- Decorative side piece for a toy robot's white head. It has to show the body's blue and look like a piece of machinery.
- Datum: head centre, mm. The head's skin is 24.8 out at the side.
- Opening: z −18.8 to 18.9, y −16.8 (front) to 14.5, in two 1.5 thick shells that meet at y = 0 and close from front and back.
- Inside, above and below the opening, each shell has a rib with its outer face 13.3 from the head's midplane, and a step that leaves 5.8 between the shells' steps.
- The whole head may be 60 wide, so up to 30 on this side.
- It takes a 90 N pull and falls on its face.
- 200,000 a year.

Blue ABS, coloured right through, gives the second colour without masking and painting the white shell, and scratches don't show white.

The shells close from front and back, so they can trap the ear without screws or glue. Two feet, 5.6 mm wide, reach to z ±19.8, about 0.9 mm past the opening, and lie between the ribs and the shells' wall. The steps locate them. The ear's outline is 98.6% of the opening's, so its edge stands 0.2 to 0.3 mm clear and never has to fit.

The border is 0.1 mm over the skin, the field 0.4 and the plate 0.95. The wall behind them is 1.4 to 2.3 mm. A round hub rises to 27.5 mm from the midplane and is hollow behind, since a solid one would sink. Dimples, nicks and a curved slot are moulded in.

The part in CadQuery (millimetres):

```python
"""Right ear."""

import math
import cadquery as cq

WALL = 1.5
DRAFT = 1.0  # degrees; the feet have half of it
FAR = 60
HEAD_HALF, HEAD_FRONT, HEAD_BACK, HEAD_HIGH = 24.8, 23.8, 22.3, 24.7
HEAD_FULL, HEAD_PLAN, FACE_SLANT = 2.45, 2.2, 0.1  # fullness from the front and from above; the brow lies further back than the jaw
BEHIND_FACE = WALL + 0.02
EAR_FRONT = [(0, 18.9), (-3.5, 18.3), (-7.3, 16.5), (-11.2, 12.6), (-13.7, 7.7), (-15, 2), (-15.6, -3.4), (-16.3, -8), (-16.8, -12.3), (-15.1, -15.7), (-10.2, -17.8), (-4, -18.6), (0, -18.8)]
EAR_REAR = [(0, -18.8), (6, -17.3), (11.6, -12.3), (14.2, -4), (14.2, 4), (11.4, 12.3), (6, 17.3), (0, 18.9)]
EAR_PLATE = [(0.5, 16), (-4.8, 15.3), (-8, 13.7), (-10.7, 10.4), (-9.8, 8.4), (-8.3, 8), (-9.6, 2), (-9.4, -3.8), (-13.8, -7.9), (-12.8, -11.4), (-8, -14.4), (-1, -15), (6, -13.5), (10.4, -8.5), (12, 0), (10.2, 9), (6, 14.2)]
EAR_FIT, EAR_FIELD_SIZE = 0.986, 0.92  # shares of the opening's outline: the ear stands 0.2 to 0.3 clear of it, and its feet locate it
EAR_BORDER, EAR_FIELD, EAR_PLATE_UP, EAR_INSIDE = 0.1, 0.4, 0.95, -1.3  # heights over the head's skin
EAR_HUB = (0.5, 1.3)
EAR_HUB_PROFILE = [(0, 23), (9.4, 23), (8.9, 24.9), (6.9, 26.6), (6.5, 27), (4.2, 27.1), (3.9, 26.5), (3.5, 26.5), (3.2, 27), (1.8, 27.4), (0, 27.5)]
EAR_HUB_HOLLOW = [(0, 20), (6.2, 20), (5.8, 24.2), (4.8, 25.2), (0, 25.2)]
EAR_SLOT_R, EAR_SLOT_W, EAR_SLOT_FROM, EAR_SLOT_ARC = 7.6, 1.3, 125, 50
EAR_DIMPLES = [(-10.6, 7.3), (-11.2, 5.9), (-11.6, 4.5), (-11.9, 3.1)]
EAR_NICKS = [(-6.8, 11.5, 2.0), (-4.7, 12.8, 2.0), (-1.7, 14.0, 2.4), (0.6, 14.2, 2.4), (-1.5, -13.4, 3.2), (1, -13.6, 3.2), (3.4, -13, 3.2)]  # y, z, length
FOOT_X = 13.4
FOOT_W = 5.6
FOOT_Z = 16.3
FOOT_TIP = 19.8


def oval(z, half, front, back, full_front, full_back, seam):
    """A level section; fullness 2 is an ellipse and 4 nearly square. seam: the angle at which it starts."""
    fine = []
    for k in range(481):
        t = math.radians(seam + 0.75 * k)
        c, s = math.cos(t), math.sin(t)
        depth, n = (front, full_front) if s < 0 else (back, full_back)
        r = (abs(c) ** n + abs(s) ** n) ** (-1 / n)
        fine.append(cq.Vector(half * r * c, depth * r * s, z))
    run = [0.0]
    for a, b in zip(fine, fine[1:]):
        run.append(run[-1] + (b - a).Length)
    points, i = [], 0
    for k in range(28):
        s = run[-1] * k / 28
        while run[i + 1] <= s:
            i += 1
        points.append(fine[i] + (fine[i + 1] - fine[i]) * ((s - run[i]) / (run[i + 1] - run[i])))
    edge = cq.Edge.makeSpline(points, periodic=True, parameters=[float(k) for k in range(29)])
    return cq.Wire.assembleEdges([edge])


def turned(profile):
    """A profile of (radius, height), revolved about the hub's axis."""
    return (
        cq.Workplane("XY", origin=(0, *EAR_HUB))
        .polyline([(height, radius) for radius, height in profile])
        .close()
        .revolve(360, (0, 0, 0), (1, 0, 0))
    )


def head_row(z, out):
    k = (1 - abs(z / (HEAD_HIGH + out)) ** HEAD_FULL) ** (1 / HEAD_FULL)
    return z, (HEAD_HALF + out) * k, (HEAD_FRONT * (1 - FACE_SLANT * z / HEAD_HIGH) + out) * k, (HEAD_BACK + out) * k, HEAD_PLAN, HEAD_PLAN


def head_x(y, z, out):
    """How far to the side the head's skin lies."""
    _, half, front, back, n, _ = head_row(z, out)
    return half * (1 - abs(y / (front if y < 0 else back)) ** n) ** (1 / n)


def head_skin(out):
    """The head as one solid, out from its true skin; its sections start in the middle of the back, clear of the ear."""
    turns = [math.radians(-84 + 8.4 * k) for k in range(21)]
    levels = [math.sin(t) * (abs(math.sin(t)) ** HEAD_FULL + math.cos(t) ** HEAD_FULL) ** (-1 / HEAD_FULL) for t in turns]
    return cq.Workplane(obj=cq.Solid.makeLoft([oval(*head_row(f * (HEAD_HIGH + out), out), 90) for f in levels]))


def ear_prism(size=1.0, start=10):
    """The left ear's outline, run out to the side."""
    return (
        cq.Workplane("YZ", origin=(start, 0, 0))
        .spline([(y * size, z * size) for y, z in EAR_FRONT])
        .spline([(y * size, z * size) for y, z in EAR_REAR])
        .close()
        .extrude(FAR)
    )


def ear_foot(up, start=FOOT_Z):
    """A foot, up or down; it widens outwards by the draft."""
    length, high = 20, FOOT_TIP - start
    wider = 2 * length * math.tan(math.radians(DRAFT / 2))
    return (
        cq.Workplane("YZ", origin=(FOOT_X, 0, up * (start + FOOT_TIP) / 2))
        .rect(FOOT_W, high)
        .workplane(offset=length)
        .rect(FOOT_W + wider, high + wider)
        .loft(ruled=True)
    )


def polar(r, degrees):
    return r * math.cos(math.radians(degrees)), r * math.sin(math.radians(degrees))


def make_left_ear():
    # Border, field, raised plate and hub
    plate = cq.Sketch().polygon([*EAR_PLATE, EAR_PLATE[0]]).vertices().fillet(0.8)
    ear = (
        head_skin(EAR_BORDER).intersect(ear_prism(EAR_FIT))
        .union(head_skin(EAR_FIELD).intersect(ear_prism(EAR_FIELD_SIZE, 11)))
        .union(head_skin(EAR_PLATE_UP).intersect(cq.Workplane("YZ", origin=(17, 0, 0)).placeSketch(plate).extrude(12)))
        .union(turned(EAR_HUB_PROFILE))
    )
    # Hollow behind, but for two feet that the shells trap
    ear = ear.cut(head_skin(EAR_INSIDE).cut(ear_foot(1)).cut(ear_foot(-1)))
    behind = head_skin(-BEHIND_FACE)
    for up in (1, -1):
        ear = ear.union(ear_foot(up, FOOT_Z + 1).intersect(behind))
    ear = ear.cut(turned(EAR_HUB_HOLLOW))
    # Slot in the hub
    inner, outer = EAR_SLOT_R - EAR_SLOT_W / 2, EAR_SLOT_R + EAR_SLOT_W / 2
    middle, end = EAR_SLOT_FROM + EAR_SLOT_ARC / 2, EAR_SLOT_FROM + EAR_SLOT_ARC
    slot = (
        cq.Workplane("YZ", origin=(20, *EAR_HUB))
        .moveTo(*polar(outer, EAR_SLOT_FROM))
        .threePointArc(polar(outer, middle), polar(outer, end))
        .tangentArcPoint(polar(inner, end), relative=False)
        .threePointArc(polar(inner, middle), polar(inner, EAR_SLOT_FROM))
        .tangentArcPoint(polar(outer, EAR_SLOT_FROM), relative=False)
        .close()
        .extrude(10)
    )
    ear = ear.cut(slot)
    # Dimples and nicks
    for y, z in EAR_DIMPLES:
        ear = ear.cut(cq.Workplane("YZ", origin=(head_x(y, z, EAR_FIELD) + 0.25, y, z)).sphere(0.6))
    nick_floor = head_skin(EAR_PLATE_UP - 0.45)
    for y, z, length in EAR_NICKS:
        angle = math.degrees(math.atan2(z - EAR_HUB[1], y - EAR_HUB[0]))
        nick = cq.Workplane("YZ", origin=(16, y, z)).slot2D(length, 1.0, angle).extrude(12)
        ear = ear.cut(nick.cut(nick_floor))
    return ear


result = make_left_ear().mirror("YZ")
```
